Each power box has two rows of switchgear, and each row's mounting rail needs a crossbar behind it: 120 a year, one part for both rows. Seen from the front, x and height start at the rail's middle; depth starts at the rail's back.

The bar spans side walls 526 mm apart. M4 screws enter its ends at height ±12, depth 11. The rail is 35 mm high and takes M4 screws at x 0 and ±200. Cable posts behind take M4 screws from the front at x −63, −27, 72, 108. Push-in cable mounts need 4.8 mm holes at depth 11: facing up at x −162, −117, −36, 27, 108, 216; facing down at x −144, −108, −54, −36, 36, 90, 180.

A row weighs up to 2.5 kg, and a thumb presses the switches with up to 50 N. Clean room, no flaking.

Pressing a switch must not make the row spring back, so stiffness front to back decides the shape. A flat strip of 50 × 1.52 mm across 526 mm would give way by centimetres under 50 N. With its long edges turned back 20 mm it becomes a channel of about 4,800 mm⁴, and moves 50 × 526³ / (48 × 210,000 × 4,800) = 0.15 mm.

It is laser cut from 1.52 mm steel, bent and nickel plated. The ends turn back 20 mm too, and take the wall screws in pressed nuts.

The 50 mm height leaves 7.5 mm above and below the rail. The upper and lower flanges double as cable shelves, with the mounts' holes at mid-depth, clear of the bends.

The two rows need different cable points. Every bar gets all 13 mount holes and four post holes, so there is one part to cut and no wrong one to fit.

CAD program (CadQuery, mm):

```python
"""Rail carrier, lying on its front face: y is the brief's height, z its depth, and x runs against the brief's."""

import cadquery as cq

T = 1.52                                # 16 gauge sheet
WIDTH = 529                             # over the walls
PAST_BEND = 1                           # reach of a bend relief past the bend
NUT_INSET = 11
CLEARANCE = {3: 4.5, 4: 5.5, 6: 7.5}                               # roomy: the patterns lie across bends
CLINCH = {3: (4.2, 6.3, 1.5), 4: (5.4, 7.9, 2), 6: (8.7, 11, 4)}   # hole, body, height
RAIL_SCREW_XS = [-200, 0, 200]
CARRIER_H = 50
CARRIER_FLANGE = 20
CARRIER_PITCH = 24
RISERS = {"feed": -63, "supply": -27, "control": 72, "standby": 108}
FRONT_BOND_X = 216
MOUNT_HOLE = 4.8

# Tie mounts on the upper and lower flanges, for both carriers
ABOVE_XS = [-162, -117, -36, 27, 108, FRONT_BOND_X]
BELOW_XS = [-144, -108, -54, -36, 36, 90, 180]


def channel(width, length, height):
    """A sheet with the two edges that run along y turned up."""
    outer = (
        cq.Workplane("XY")
        .box(width, length, height, centered=(True, True, False))
        .edges("|Y and <Z").fillet(2 * T)
    )
    inner = (
        cq.Workplane("XY", origin=(0, 0, T))
        .box(width - 2 * T, length, height, centered=(True, True, False))
        .edges("|Y and <Z").fillet(T)
    )
    return outer.cut(inner)


def pan(width, depth, flange):
    """A sheet with all four edges turned up and open corners."""
    corner = 2 * T + PAST_BEND
    ends = channel(width, depth - 2 * corner, flange)
    sides = channel(depth, width - 2 * corner, flange).rotate((0, 0, 0), (0, 0, 1), 90)
    return ends.union(sides)


def holes(plane, points, d, reach, both=False):
    """Round cutters, from the middle of the carrier outward."""
    return cq.Workplane(plane).pushPoints(points).circle(d / 2).extrude(reach, both=both)


# The x values above are the brief's, so they change sign here
carrier = (
    pan(WIDTH - 2 * T, CARRIER_H, CARRIER_FLANGE)
    # push-in tie mounts
    .cut(holes("XZ", [(-x, NUT_INSET) for x in ABOVE_XS], MOUNT_HOLE, -CARRIER_H))
    .cut(holes("XZ", [(-x, NUT_INSET) for x in BELOW_XS], MOUNT_HOLE, CARRIER_H))
    # screws of the tie posts
    .cut(holes("XY", [(-x, 0) for x in RISERS.values()], CLEARANCE[4], 10, both=True))
    # clinch nuts for the rail and the walls
    .cut(holes("XY", [(x, 0) for x in RAIL_SCREW_XS], CLINCH[4][0], 10, both=True))
    .cut(holes("YZ", [(s * CARRIER_PITCH / 2, NUT_INSET) for s in (-1, 1)], CLINCH[4][0], WIDTH, both=True))
)

result = carrier
```
